- Insulation between live wiring and the steel sleeve of a small aircraft sensor, supplied with up to 32 V.
- Datum: the sleeve's rear end; forward is positive.
- Sleeve: 23.4 mm bore, plain from 7.3 to 40.7 mm. Behind that it widens to a seat for the end plate.
- Circuit board: its rear face, which carries the parts, lies at 25.9 mm.
- An insulating ring, 22.7 mm across, takes over from 26.5 mm.
- Three wires loop behind the board and are staked to this part with silicone at 16.5 mm.
- It goes into the sleeve before the sleeve goes on, and must not catch on the ring.
- -40 to +70 °C, dry. Quantity: 1,000 a year.

At 32 V almost any film insulates, so ease of making and fitting decides. A plain blank is die cut from 0.2 mm polyester, rolled, and bonded into the sleeve with silicone.

It is 18 mm long and lies from 8 to 26 mm. That starts 0.7 mm inside the plain bore, clear of the end plate's seat. It ends just past the board's rear face and 0.5 mm short of the insulating ring, so the two never push on each other.

Rolled, it covers 358 degrees. The open seam is about 0.4 mm wide, which avoids a double layer without baring any useful width of steel. The blank is therefore about 72 mm long round the bore.

The part in OpenSCAD (millimetres):

```openscad
// Liner. z = 0 is its rear end, 8 mm forward of the sleeve's rear end; +z is forward.

$fn = 180;

SLIP = 0.05;  // play of the liner in the sleeve's bore, on the diameter
SLEEVE_BORE = 23.4;
LINER_L = 18;
LINER_WRAP = 358;
LINER_T = 0.2;

module liner() {
    d = SLEEVE_BORE - SLIP;
    rotate_extrude(angle = LINER_WRAP)
        translate([d / 2 - LINER_T, 0])
            square([LINER_T, LINER_L]);
}

liner();
```
